A robot's left drive wheel rides on a trailing arm in an open well. Design the hood that closes the well and holds the arm down. x runs outboard from the robot's centre, y rearward from the axle, z up from the floor.

- Arm pivot: y −59.8, z 35. Journals: 35.2 mm across at x 102.3–105.3, 7 mm at x 139.9–142.6. The well's rim, at z 35, has the lower bearing halves.
- Well, inside: x 105–140.2, y −79.7 to 38; its front outboard corner is cut off from x 131 to y −72. Its rim has pilots for 2.9 mm screws at x 128.5, y −85.5; x 146.4, y −38; and x 112, y 44.
- Tyre: 70 × 17 mm, centred at x 115. Driving, its axle is at z 35; the arm swings 25° down from there. Stop it at both ends.
- Arm end: radius 20 round the axle, x 124.5–139. Over the pivot the arm has two horns, at x 124.5–126.5 and 133–137, which rise to z 71.
- A spring pulls a horn with 17 N along x 135, z 68. Anchor its hook at y 23.
- Carry a lever switch with two 2 mm holes, 6.5 mm apart, beside the horn.
- Deck above z 75; cables inboard of x 101.5.
- Parcel drops, dust. 300,000 a year.

One ABS moulding with 2.5 mm walls does all these jobs. It ends at z 35, the pivot's height, so its walls carry the upper halves of both bearings, with 0.2 mm of play round the journals. Three screws hold it down.

- **Upper stop:** a 2 mm rib under the roof meets the arm's end at z 55, straight over the axle. A blow from the wheel goes up into the hood and not through the horns.
- **Lower stop:** the horns pass through a slot in the roof and meet its rear end. At the front the slot runs on by 2°, so that only the rib stops the arm there.
- **Roof:** 61.5 mm high over the arm, and a drum over the wheel. Only 5 mm lie between tyre and deck, too little for a 2.5 mm wall and 3 mm of clearance, so the roof is open over the tyre's crown.
- **Spring post:** 3 × 6 mm, with a notch for the hook. 17 N at 6.5 mm above the roof give 6 MPa.
- **Switch:** two pegs beside the slot.

The part in CadQuery (millimetres):

```python
"""Left housing."""

import math
import cadquery as cq

DROP = 22
SIDES = (1, -1)  # left, right
WALL = 2.5
DRAFT = 0.6
WALL_R = 1.2
RIB_R = 0.5
PLAY = 0.2  # running clearance of mouldings
TIGHT = 0.05
BIG_CLEAR = 3.2
CASE_RIM = 8.5
WHEEL_TRAIN = [(0.5, 14, 30), (0.6, 12, 34), (0.7, 12, 36), (0.7, 12, 40)]  # module, driving teeth, driven teeth: 60.7 to 1
WHEEL_AXES = [sum(m * (a + b) / 2 for m, a, b in WHEEL_TRAIN[:k]) for k in range(5)]
TRACK = 230
TYRE_D = 70
TYRE_W = 17
ARM_L, ARM_X = WHEEL_AXES[-1], TRACK / 2 + TYRE_W / 2 + 1
PIVOT_Y, PIVOT_Z = -ARM_L, TYRE_D / 2
ARM_HANG, ARM_SWING = math.degrees(math.asin(DROP / ARM_L)), 25
ARM_STOPS = (ARM_HANG - ARM_SWING, ARM_HANG)  # it drives on the upper stop, which sets its height
ARM_END = 20
ARM_RIB_T, HORN_FREE = 2, 2  # the upper stop is a rib over the axle; the horns' slot runs on by so many degrees
JOURNAL_D = 35.2
TRUNNION_D = 7
HORN_H = 33
HORN_BACK = 5
HORN_T = 4
WELL = [(105, -79.7), (131, -79.7), (140.2, -72), (140.2, 38), (105, 38)]
HOOD_SCREWS = [(128.5, -85.5), (146.4, -38), (112, 44)]
Z_HOOD, Z_HOOD_TOP, HOOD_R, HOOD_X = 61.5, 74.8, 38.2, 127.5
SPRING_X = ARM_X + CASE_RIM + HORN_T / 2
SPRING_L = 76
SPRING_Y, SPRING_Z = PIVOT_Y + HORN_BACK, PIVOT_Z + HORN_H
SWITCH_PITCH = 6.5
SWITCH_HOLE = 2
LIFT_X, LIFT_Y = 121, SPRING_Y + 7.9


def turn(spot, angle):
    c, s = math.cos(math.radians(angle)), math.sin(math.radians(angle))
    return spot[0] * c - spot[1] * s, spot[0] * s + spot[1] * c


def spread(height):
    """What the draft adds to each side over the height."""
    return height * math.tan(math.radians(DRAFT))


def well_solid(by):
    return (
        cq.Workplane("XY", origin=(0, 0, PIVOT_Z))
        .polyline(WELL).close()
        .offset2D(-2).offset2D(2 + by)  # rounds the corners
        .extrude(Z_HOOD_TOP + 3 - PIVOT_Z, taper=DRAFT)
    )


def horn_points(swing=0):
    """The horn that rises from the pivot, seen from the side with the wheel hanging."""
    return [turn(p, swing) for p in ((-HORN_BACK, 10), (HORN_BACK, 10), (HORN_BACK, HORN_H + 2), (HORN_BACK - 1.5, HORN_H + 3.3), (0, HORN_H + 3.3), (-1.5, HORN_H + 2))]


def hood_solid(inset):
    """The wheel housing's body, or the room inside it."""
    well = well_solid(WALL - inset)
    drum_sides = (
        cq.Workplane("XY", origin=((WELL[0][0] - WALL + HOOD_X) / 2, 0, PIVOT_Z))
        .rect(HOOD_X - WELL[0][0] + WALL - 2 * inset, 90)
        .extrude(Z_HOOD_TOP + inset - PIVOT_Z, taper=DRAFT)
    )
    drum = (
        cq.Workplane("YZ", origin=(100, 0, PIVOT_Z + 1.5))
        .circle(HOOD_R + WALL - inset)
        .extrude(30)
        .intersect(drum_sides)
    )
    if inset:
        drum = drum.edges("%ELLIPSE").fillet(WALL_R)
    whole = (
        cq.Workplane("YZ", origin=(100, (WELL[0][1] + WELL[-1][1]) / 2, (Z_HOOD - inset) / 2))
        .rect(WELL[-1][1] - WELL[0][1] + 2 * (WALL + 0.5 - inset), Z_HOOD - inset)
        .extrude(45)
        .edges("|X").fillet(14 - inset)
        .intersect(well)
    )
    if inset:  # the room is rounded where roof and walls meet
        whole = (
            whole.edges()
            .filter(lambda e: e.BoundingBox().zmin > PIVOT_Z + 1 and e.BoundingBox().ylen > 0.01)
            .fillet(WALL_R)
        )
    whole = whole.union(drum.intersect(well))
    if not inset:
        seam = cq.selectors.BoxSelector((HOOD_X - 1, -45, Z_HOOD - 2), (HOOD_X + 0.5, 45, Z_HOOD + 0.5))
        whole = whole.edges(seam).fillet(WALL_R)
    return whole


def make_left_housing():
    """Hood over wheel and arm: upper halves of the arm's bearings, its stops, the spring's post."""
    lift_pins = [(LIFT_X + s * SWITCH_PITCH / 2, LIFT_Y) for s in SIDES]
    back, front = horn_points(ARM_STOPS[0])[1:3], horn_points(ARM_STOPS[1] + HORN_FREE)
    (x0, y0), (x1, y1), (x2, y2) = HOOD_SCREWS
    base = cq.Workplane("XY", origin=(0, 0, PIVOT_Z))

    end_lugs = base.pushPoints([(x0, y0 + 1.5), (x2, y2 - 1.5)]).slot2D(10.4, 7.4, 90).extrude(WALL)
    side_lug = cq.Workplane("XY", origin=(x1 - 1.5, y1, PIVOT_Z)).slot2D(10.4, 7.4).extrude(WALL)
    post_h = SPRING_Z + 3 - (Z_HOOD - 2)
    spring_post = (
        cq.Workplane("XY", origin=(SPRING_X, SPRING_Y + SPRING_L + 3.1, Z_HOOD - 2))
        .rect(HORN_T - 1 + 2 * spread(post_h), 6 + 2 * spread(post_h))
        .extrude(post_h, taper=DRAFT)
    )
    pins = (
        cq.Workplane("XY", origin=(0, 0, Z_HOOD - 1))
        .pushPoints(lift_pins)
        .circle((SWITCH_HOLE + TIGHT) / 2)
        .extrude(6)
    )
    hood = (
        hood_solid(0)
        .union(end_lugs)
        .union(side_lug)
        .union(spring_post)
        .union(pins)
        .cut(hood_solid(WALL))
    )

    # the arm's end lands on this rib
    rib_h = Z_HOOD - 1 - (PIVOT_Z + ARM_END)
    rib = (
        cq.Workplane("YX", origin=((ARM_X + WELL[3][0]) / 2 + 1, 0, Z_HOOD - 1))
        .rect(ARM_RIB_T + 2 * spread(rib_h), WELL[3][0] - ARM_X + 2 * spread(rib_h))
        .extrude(rib_h, taper=DRAFT)
    )
    around_rib = cq.selectors.BoxSelector(
        (ARM_X + 0.7, -ARM_RIB_T / 2 - 0.2, PIVOT_Z + ARM_END - 0.2),
        (WELL[3][0] + 0.5, ARM_RIB_T / 2 + 0.2, Z_HOOD - WALL + 0.2),
    )
    hood = (
        hood.union(rib)
        .edges(around_rib)
        .filter(lambda e: e.Center().z > Z_HOOD - WALL - 1 or e.Center().x > WELL[3][0] - 1)
        .fillet(RIB_R)
    )

    window = (
        cq.Workplane("YX", origin=((WELL[0][0] + HOOD_X - WALL) / 2, 0, Z_HOOD_TOP))
        .rect(28, HOOD_X - WALL - WELL[0][0] - 0.2)
        .extrude(3, taper=DRAFT)
    )
    horn_slot = (
        cq.Workplane("YZ", origin=(ARM_X - 0.6, 0, 0))
        .polyline([(PIVOT_Y + y, PIVOT_Z + z) for y, z in (*back, front[-1], front[0])]).close()
        .extrude(CASE_RIM + HORN_T + 1.2)
    )
    # notch for the spring's hook
    notch = (
        cq.Workplane("XY", origin=(SPRING_X, SPRING_Y + SPRING_L + 3, SPRING_Z - 0.5))
        .rect(HORN_T, 1.6)
        .extrude(4.5)
    )
    journal = cq.Workplane("YZ", origin=(101, PIVOT_Y, PIVOT_Z)).circle(JOURNAL_D / 2 + PLAY).extrude(5)
    trunnion = cq.Workplane("YZ", origin=(139, PIVOT_Y, PIVOT_Z)).circle(TRUNNION_D / 2 + PLAY).extrude(5)
    screws = (
        cq.Workplane("XY", origin=(0, 0, PIVOT_Z))
        .pushPoints(HOOD_SCREWS)
        .circle(BIG_CLEAR / 2)
        .extrude(WALL)
    )
    return hood.cut(window).cut(horn_slot).cut(notch).cut(journal).cut(trunnion).cut(screws)


result = make_left_housing()
```
